The hull of our small classroom robot needs a cover that comes off for service and carries 100 g. Take the middle of the hull's top rim as datum, x forward, z up. The rim is 135 x 70 mm, and the side walls' inner faces stand at y = ±32.5.

The walls have countersunk holes for M2 x 8 screws at x = ±44, z = -3.6. Stops on the walls begin at x = ±47.95 and run outwards, 1.5 mm deep.

A sensor head stays on while the cover is fitted. Its 8 mm column turns at x = 58.5, y = 0, and widens to 12 mm below the rim. Three thin wires drop behind the column. The head's lowest screw tips sweep at z = 5.3. A status lamp on the board at x = -12.5, y = 21 must be visible. Elsewhere, leave the space underneath to the wires. We need 25 a year.

The head stays in place, so the cover has to slide in under it. That asks for a notch open to the front and, since the cover goes in tilted, a plate of at most 4.5 mm. I make it 4 mm thick, which leaves 1.3 mm under the screw tips once it is seated. Its tabs reach 7.35 mm below the rim, so it slides in with the tail raised by 4.5°, about 11 mm, and the tail is let down when the front tabs meet their stops. The head must face forward meanwhile, with its screw tips beside the column, 9 mm behind the cover's front edge. The gap there is 5.3 - 4 / cos 4.5° - 9 x tan 4.5° = 0.6 mm; with the head turned sideways, a tip would hit the raised plate.

The notch is 15 mm wide, so the column has 3.5 mm on each side and its 12 mm foot passes too. It runs back to x = 48, which leaves 6.5 mm behind the column for the wires.

Four tabs reach down inside the walls with 0.2 mm of play. They are 7.5 mm wide, so the stops hold them along x. The rear two have 3 mm holes for M2 inserts, because those screws are undone often. If the front lifts, the tail presses on the rim, so two screws are enough. The front tabs have 1.6 mm pilots in case more are wanted.

PLA, printed on its top face with the tabs up, needs no support. A 4 mm hole shows the lamp.

The part in CadQuery (millimetres):

```python
"""Lid, in its place on the hull. z = 0 is the hull's underside, so the brief's datum, the top rim, is at z = HULL_H = 41."""

import cadquery as cq

RIGHT, LEFT = -1, 1
SIDES = (RIGHT, LEFT)
SMALL_PILOT_D = 1.6
LID_INSERT_D = 3
FIT = 0.2  # play between prints that push together
LEAD_IN = 0.4
HULL_L = 135
HULL_W = 70
HULL_H = 41
WALL, EDGE = 2.5, 0.7
NOSE_X, SIDE_Y = HULL_L / 2, HULL_W / 2
INNER_X, INNER_Y = NOSE_X - WALL, SIDE_Y - WALL
TAB_W, TAB_DEPTH = 7.5, 6.5
LID_SCREW_X, LID_SCREW_H = 44, 37.4
LID_T, LID_BEVEL, LID_BLEND, LID_CORNER_R = 4, 1.2, 2, 2.2
NOTCH_W, NOTCH_X, NOTCH_R = 15, 48, 4
LAMP_AT, LAMP_HOLE_D = (-12.5, 21), 4
LID_TAB_H = LID_SCREW_H - TAB_W / 2
LID_PILOTS = [([(x, side * (INNER_Y - FIT), LID_SCREW_H)], (0, -side, 0), d, TAB_DEPTH) for x, d in ((-LID_SCREW_X, LID_INSERT_D), (LID_SCREW_X, SMALL_PILOT_D)) for side in SIDES]


def pilot_holes(body, groups):
    """Cuts the pilot holes, each with its lead-in, into the body."""
    for mouths, way, d, depth in groups:
        for at in mouths:
            mouth = cq.Workplane(cq.Plane(at, (1, 0, 0), tuple(-c for c in way)))
            body = body.copyWorkplane(mouth).pushPoints([(0, 0)]).cskHole(d, d + 0.4, 90, depth)
    return body


lid = (
    cq.Workplane("XY", origin=(0, 0, HULL_H))
    .rect(HULL_L, HULL_W)
    .extrude(LID_T)
    .moveTo(NOSE_X, 0)
    .rect(2 * (NOSE_X - NOTCH_X), NOTCH_W)
    .cutBlind(LID_T)
)
lid = lid.edges("|Z").filter(lambda e: abs(e.Center().x) < INNER_X).fillet(NOTCH_R)
lid = lid.edges("|Z").filter(lambda e: abs(e.Center().x) > INNER_X).fillet(LID_CORNER_R)
lid = lid.faces(">Z").edges().chamfer(LID_BEVEL)
lid = lid.faces("<Z").edges().chamfer(EDGE)
lid = lid.edges().filter(lambda e: abs(e.Center().z - (HULL_H + LID_T - LID_BEVEL)) < 0.01).fillet(LID_BLEND)
lid = (
    lid.copyWorkplane(cq.Workplane("XY", origin=(0, 0, HULL_H + LID_T)))
    .pushPoints([LAMP_AT])
    .cskHole(LAMP_HOLE_D, LAMP_HOLE_D + 2 * EDGE, 90)
)

tabs = (
    cq.Workplane("XY", origin=(0, 0, LID_TAB_H))
    .rarray(2 * LID_SCREW_X, 2 * (INNER_Y - FIT - TAB_DEPTH / 2), 2, 2)
    .rect(TAB_W, TAB_DEPTH)
    .extrude(HULL_H - LID_TAB_H)
)
lid = lid.union(tabs)
lid = lid.edges("|X and <Z").chamfer(2 * LEAD_IN)
lid = pilot_holes(lid, LID_PILOTS)

result = lid
```
